Centre joint at the foot of a UV-C lamp cage, standing on a robot's sheet-metal roof. Datum: the point where all tube axes meet, z up.

- One upright tube and four level ones at 90° to each other, all 35 mm outside and 31 mm inside. Each ends 30 mm from the datum and is never taken out.
- The roof's top is at z = −21; it is 2 mm thick and has a 24 mm hole on the axis.
- Four lamp leads of 4 mm come in through the level tubes and must pass down through that hole without touching its edge.
- Straps hold the level tubes from 61.5 mm outward.
- Worst load: 60 N sideways, 834 mm above the datum.
- Strong UV-C light every night.
- Quantity: 20 a year.

UV-C rules out plastic here, and 20 a year rule out a casting. I mill the hub from a 6061-T6 block, tumble it and anodise it black.

Each leg is a socket of 35.4 mm bore and 42 mm outside. It holds 28 mm of tube with a 0.2 mm glue line in the metal's shade, and ends 58 mm from the centre, 3.5 mm before the straps. The mast's socket sees 60 × 804 / 3,600 = 13 MPa. Where the legs meet, 5 mm blends suit a ball cutter and spread the stress.

The leads run through 19 mm passages into a wider room under the mast. From there a 19 mm hole leads down a collar of 23.2 mm diameter. The collar ends at z = −25, 2 mm below the roof, so the leads never meet the sheet's edge; its own rim is chamfered. Round the collar the underside is cut back to z = −16.

CAD program (CadQuery, mm):

```python
"""Lower hub."""

import cadquery as cq
import math

LEAD_IN = 0.5
FITTING_D = 42
WAIST_D = 40
SOCKET_BORE = 35.4
PASSAGE_D = 30
RIM_R, MOUTH_CHAMFER = 1, 0.8
BLEND_R = 5  # where the legs of a fitting meet
HUB_REACH = 58
HUB_STOP = 30
HUB_FLOOR = -11
LEAD_HOLE_D = 19
COLLAR_D = 23.2
COLLAR_L = 4
COLLAR_END, COLLAR_ROOT, COLLAR_RELIEF = -FITTING_D / 2 - COLLAR_L, -16, 48


def lathe(points):
    """Round piece along z from its half section (radius, z)."""
    return cq.Workplane("XZ").polyline(points).close().revolve(360, (0, 0, 0), (0, 1, 0))


def hub_legs(leg):
    """Four copies of a leg, laid flat around the hub."""
    flat = leg.rotate((0, 0, 0), (0, 1, 0), -90)
    return cq.Workplane().add([flat.rotate((0, 0, 0), (0, 0, 1), 90 * k).val() for k in range(4)])


def branch_profile(reach, stop):
    return [(WAIST_D / 2, 0), (WAIST_D / 2, stop - 3), (FITTING_D / 2, stop + 3), (FITTING_D / 2, reach)]


def branch(reach, stop):
    """One leg of a fitting along z: a waist and a socket with a rounded rim."""
    leg = lathe([(0, 0), *branch_profile(reach, stop), (0, reach)])
    return leg.faces(">Z").edges().fillet(RIM_R)


def upright(rise):
    """The hub's upright leg, on a ball foot."""
    r = FITTING_D / 2
    return (
        cq.Workplane("XZ")
        .moveTo(0, -r)
        .threePointArc((r * math.sqrt(0.5), -r * math.sqrt(0.5)), (r, 0))
        .lineTo(r, rise)
        .lineTo(0, rise)
        .close()
        .revolve(360, (0, 0, 0), (0, 1, 0))
        .faces(">Z")
        .edges()
        .fillet(RIM_R)
    )


def is_crease(edge):
    """Whether legs of a fitting meet each other or the ball foot along this edge."""
    if edge.geomType() == "CIRCLE":
        return 1 < edge.arcCenter().Length < WAIST_D / 2
    return edge.geomType() != "LINE"


def branch_bore(reach, stop, passage, floor=0):
    """The leg's inside: the socket, with a shoulder for the tube and a lead-in, and the way for the leads"""
    r = SOCKET_BORE / 2
    socket = lathe([(0, stop), (r, stop), (r, reach - MOUTH_CHAMFER), (r + MOUTH_CHAMFER, reach), (0, reach)])
    way = cq.Workplane("XY").workplane(offset=floor).circle(passage / 2).extrude(stop - floor)
    return socket.union(way)


def make_upper_hub():
    """Five ways; the mast's socket is along z."""
    return (
        upright(HUB_REACH)
        .union(hub_legs(branch(HUB_REACH, HUB_STOP)))
        .edges()
        .filter(is_crease)
        .fillet(BLEND_R)
        .cut(branch_bore(HUB_REACH, HUB_STOP, PASSAGE_D, HUB_FLOOR))
        .cut(hub_legs(branch_bore(HUB_REACH, HUB_STOP, LEAD_HOLE_D)))
    )


collar_plane = cq.Workplane("XY", origin=(0, 0, COLLAR_ROOT))
relief = collar_plane.circle(COLLAR_RELIEF / 2).extrude(COLLAR_END - COLLAR_ROOT)
collar = collar_plane.circle(COLLAR_D / 2).extrude(COLLAR_END - COLLAR_ROOT)
lead_hole = cq.Workplane("XY").circle(LEAD_HOLE_D / 2).extrude(-FITTING_D)

result = (
    make_upper_hub()
    .cut(relief)
    .union(collar)
    .cut(lead_hole)
    .faces("<Z")
    .edges()
    .chamfer(LEAD_IN)
)
```
